- A short water line at 380 MPa, from a fitting on a robot's forearm to the swivel at its wrist.
- Both ports are fixed to the forearm, so the ends don't move against each other. A strap takes the swivel's drag.
- In the plane of the two ports, with x from the swivel's axis and y from the forearm's centre: the swivel's port opens along +x, with its mouth at x = 16, y = 163. The fitting's port opens along +y, with its mouth at x = 131.9, y = 117.
- Both are cone-and-thread ports for 1/4 inch tube, rated for 414 MPa. The tube's tip goes 13 deep.
- Each gland stands 10 out of its port and has to back off 9 to come free.
- Spray all round; 100 a year.

Two ports at right angles in one plane need just one bend. The pipe leaves the swivel, runs straight, turns 90° and drops into the fitting.

The tube is cold-worked 316, 6.35 mm outside with a 2.15 mm bore. At 380 MPa the bore sees about 1.26 times the pressure as hoop stress, 478 MPa, so only tube made for this duty will do.

The bend's radius is 25 mm, about four diameters. It is settled by the short leg, which keeps 34 mm of straight tube. The gland needs 13 + 10 + 9 = 32 mm to back right out of its port, so a bend of 28 mm would trap it.

Each end has a 59° cone, which seals on the port's 60° seat, and a left-hand thread for the gland's collar. The glands go on from the tips.

CAD program (CadQuery, mm):

```python
"""Feed pipe."""

import math
import cadquery as cq

FOREARM = 685
HEAD_FLANGE = (-114, -100)        # from the wrist centre; set back so that J5 reaches 120 degrees
PIPE_D, PIPE_WALL = 6.35, 2.1     # 1/4 inch tube for 414 MPa
PIPE_BORE, PIPE_BEND = PIPE_D - 2 * PIPE_WALL, 25
CONE = math.tan(math.radians(59 / 2))
SEAT = math.tan(math.radians(60 / 2))
PORT_DEPTH = 12
PORT_SEAT = 4.3
PIPE_IN = 13
PIPE_TIP = PORT_SEAT - 2 * SEAT * (PIPE_IN - PORT_DEPTH)
PIPE_CONE = (PIPE_D - PIPE_TIP) / (2 * CONE)
ELBOW_FACE = 22
COIL_R = 95
COIL_LEAD = 41
COUPLING_FOOT = 15                # the foot's screws lie this far beside the pipe
COIL_END = FOREARM + sum(HEAD_FLANGE) / 2 - COUPLING_FOOT      # it ends at the head's flange, and leaves the wrist room to swing
FEED_X = PIPE_IN - COIL_LEAD - ELBOW_FACE      # the fitting's centre, from the end of the turns
WRIST_FAR = 80
SWIVEL_D = 32
SWIVEL_IN_Z = 83
FEED_WAY = cq.Vector(FEED_X, 0, COIL_END - FOREARM)      # from the swivel to the coil's front fitting
TIP_IN_SWIVEL = SWIVEL_D / 2 - PIPE_IN
TIP_IN_ELBOW = ELBOW_FACE - PIPE_IN
FEED_PIPE = [(TIP_IN_SWIVEL, WRIST_FAR + SWIVEL_IN_Z), (FEED_WAY.Length, WRIST_FAR + SWIVEL_IN_Z), (FEED_WAY.Length, COIL_R + TIP_IN_ELBOW)]


(x0, y0), (x1, y1), (x2, y2) = FEED_PIPE
start = (x0 + PIPE_CONE, y0)
end = (x2, y2 + PIPE_CONE)

path = (
    cq.Workplane("XY")
    .moveTo(*start)
    .lineTo(x1 - PIPE_BEND, y1)
    .radiusArc((x1, y1 - PIPE_BEND), PIPE_BEND)
    .lineTo(*end)
)
pipe = (
    cq.Workplane("YZ", origin=(*start, 0))
    .circle(PIPE_D / 2)
    .circle(PIPE_BORE / 2)
    .sweep(path)
)

# a cone beyond each end
cone = (
    cq.Workplane("XZ")
    .polyline([(PIPE_BORE / 2, 0), (PIPE_D / 2, 0), (PIPE_TIP / 2, PIPE_CONE), (PIPE_BORE / 2, PIPE_CONE)])
    .close()
    .revolve(360, (0, 0, 0), (0, 1, 0))
)
start_cone = cone.rotate((0, 0, 0), (0, 1, 0), -90).translate((*start, 0))
end_cone = cone.rotate((0, 0, 0), (1, 0, 0), 90).translate((*end, 0))

result = pipe.union(start_cone, clean=False).union(end_cone, clean=False)
```
